- Left flank of a benchtop robot's base, 520 mm long and 115 high; 500 a year. From its front lower outer edge: x inward, y back, z up.
- Three cross members, undersides at z 92, centred at y 20, 210 and 400. Each has two M6 screws at y ±10 and a 4 mm dowel between, all at x 43.
- Deck: underside z 112, edge x 30.5.
- Floor tray, 1.9 thick: underside z 8, edge x 54; it draws out rearward.
- Bridge column on the outer face: M6 screws at y 406 and 480, z 26 and 104; 4 mm dowels at y 401 and 485, z 40. A 24 mm cable way at y 443, z 60.
- Foot screws M5: x 44, y 55 and 465. Front tie screw M4: x 63, y 14. Rear panel screws M4: x 25.5, z 110.5 and x 40, z 4.
- Loads: 125 N a foot; 30 N sideways on the column at z 408.

Nearly everything that this rail carries sits at a constant height along it, so the section can do the work. I extrude it in 6063-T6, about 260 m a year, then saw, drill and tap.

The body is a hollow box 30 wide. An 8 mm sill reaches x 70 for feet and tie. A 9 mm shelf carries the cross members and gives their M6 screws up to one and a half diameters of thread. A 3 mm lip holds the deck's edge. A rib laps the tray by 4 mm with 0.5 mm of play, so the tray slides without runners of its own.

The column clamps to nuts in two slots, 78 apart. About the lower slot the side load makes 30 x 382 = 11.5 N m, or about 150 N shared by the two upper screws. Nuts in slots can slide, so dowels fix the position. The wall is 9.5 thick there, for seats 6 deep. A third slot runs along the top.

The part in CadQuery (millimetres):

```python
"""Left side rail. The origin is the brief's, but here x runs back along the rail and y outward, so the rail lies at minus y."""

import cadquery as cq

PANEL_SHEET = 1.9
DECK_SHEET = 3.04
PRESS = 0.03  # ground steel in a reamed hole in aluminium
DOWEL_D = 4
DOWEL_IN = 6
PITCH = {3: 0.5, 4: 0.7, 5: 0.8, 6: 1, 10: 1, 15: 1.5}  # M10 and M15 are fine threads
BASE_W, BASE_L, BASE_H = 440, 520, 115
FOOT_X = 176
FOOT_Y = (55, 465)
SIDE_W, SIDE_WALL, SIDE_INNER = 30, 3.5, 4.5
SLOT_Z, TOP_SLOT = (26, 104), 15.5
SLOT_MOUTH, SLOT_LIP, SLOT_W, SLOT_DEEP = 6.4, 2, 11, 6.5  # slot 6, for M6 slot nuts
SILL_W, SILL_H, SHELF_W, SHELF_H = 70, 8, 52, 9  # inner flanges of the side rail
CROSS_H = 20
CROSS_Y = (20, 210, 400)
CROSS_BOLT_X = 177
CROSS_BOLT_Y = 10
DECK_Z = BASE_H - DECK_SHEET
CROSS_Z = DECK_Z - CROSS_H
TRAY_W = 332
TRAY_PLAY, RUNNER_W, RUNNER_OVER, RUNNER_T = 0.5, 3.5, 4.5, 2  # the side rails' ribs over its edges
TRAY_Z = SILL_H + PANEL_SHEET
FRONT_TIE_SCREW = (157, 14)
HARNESS_D = 24
HARNESS_Z = 60
REAR_PORTS = [(25.5, 110.5), (40, 4)]  # in from the side, and up
COLUMN_Y = 443
COLUMN_DOWEL = (42, 40)
UP = (0, 0, 1)
RIGHT = (1, 0, 0)
FRONT = (0, -1, 0)
BACK = (0, 1, 0)
SIDES = (-1, 1)


def span(section, a0, a1, b0, b1, mode="a"):
    """A rectangle between two pairs of edges, in the sketch."""
    center = ((a0 + a1) / 2, (b0 + b1) / 2)
    return section.push([center]).rect(abs(a1 - a0), abs(b1 - b0), mode=mode).reset()


def drilled(body, mouths, way, d, depth):
    """Holes that go in against the way."""
    for p in mouths:
        body = body.cut(cq.Workplane(cq.Plane(origin=p, normal=way)).circle(d / 2).extrude(-depth))
    return body


def tapped(body, mouths, way, size, depth):
    """Blind threads, drilled three pitches deeper."""
    body = drilled(body, mouths, way, size - PITCH[size], depth + 3 * PITCH[size])
    return drilled(body, mouths, way, size, depth)


def dowel_seats(body, mouths, way):
    """Blind, and reamed for a press fit."""
    body = drilled(body, mouths, way, DOWEL_D - 0.2, DOWEL_IN + 0.6)
    return drilled(body, mouths, way, DOWEL_D - PRESS, DOWEL_IN)


def side_rail_section():
    """Across: in from the outer face."""
    inner, runner = SIDE_W - SIDE_INNER, (BASE_W - TRAY_W) / 2 - TRAY_PLAY
    section = span(cq.Sketch(), 0, SIDE_W, 0, BASE_H)
    section.vertices("<X").fillet(2).reset()
    span(section, SIDE_WALL, inner, 4, BASE_H - 9.5, "s")
    span(section, inner, SILL_W, 0, SILL_H)
    span(section, runner - RUNNER_W, runner + RUNNER_OVER, SILL_H, TRAY_Z + TRAY_PLAY + RUNNER_T)
    span(section, runner, SILL_W, SILL_H, TRAY_Z + TRAY_PLAY, "s")
    span(section, 1, SLOT_DEEP + 3, SLOT_Z[0], COLUMN_DOWEL[1] + 5)  # for the column's dowels
    span(section, inner, SHELF_W, CROSS_Z - SHELF_H, CROSS_Z)
    span(section, inner, SIDE_W + 3.5, DECK_Z - 3, DECK_Z)  # carries the deck's edge
    for z in SLOT_Z:
        span(section, 1, SLOT_DEEP + 3, z - 8.5, z + 8.5)
        span(section, 0, SLOT_LIP, z - SLOT_MOUTH / 2, z + SLOT_MOUTH / 2, "s")
        span(section, SLOT_LIP, SLOT_DEEP, z - SLOT_W / 2, z + SLOT_W / 2, "s")
    span(section, TOP_SLOT - SLOT_MOUTH / 2, TOP_SLOT + SLOT_MOUTH / 2, BASE_H - SLOT_LIP, BASE_H, "s")
    span(section, TOP_SLOT - SLOT_W / 2, TOP_SLOT + SLOT_W / 2, BASE_H - SLOT_DEEP, BASE_H - SLOT_LIP, "s")
    return section.clean()


def make_right_side_rail():
    rail = cq.Workplane("YZ").placeSketch(side_rail_section()).extrude(BASE_L)
    rail = drilled(rail, [(y + s * CROSS_BOLT_Y, BASE_W / 2 - CROSS_BOLT_X, CROSS_Z) for y in CROSS_Y for s in SIDES], UP, 6, SHELF_H)
    rail = drilled(rail, [(FRONT_TIE_SCREW[1], BASE_W / 2 - FRONT_TIE_SCREW[0], SILL_H)], UP, 4, SILL_H)
    rail = dowel_seats(rail, [(y, BASE_W / 2 - CROSS_BOLT_X, CROSS_Z) for y in CROSS_Y], UP)
    rail = dowel_seats(rail, [(COLUMN_Y + s * COLUMN_DOWEL[0], 0, COLUMN_DOWEL[1]) for s in SIDES], FRONT)
    rail = drilled(rail, [(y, BASE_W / 2 - FOOT_X, SILL_H) for y in FOOT_Y], UP, 5, SILL_H)
    return tapped(rail, [(BASE_L, *p) for p in REAR_PORTS], RIGHT, 4, 10)


rail = make_right_side_rail().mirror("XZ")
result = drilled(rail, [(COLUMN_Y, 0, HARNESS_Z)], BACK, HARNESS_D, SIDE_W)
```
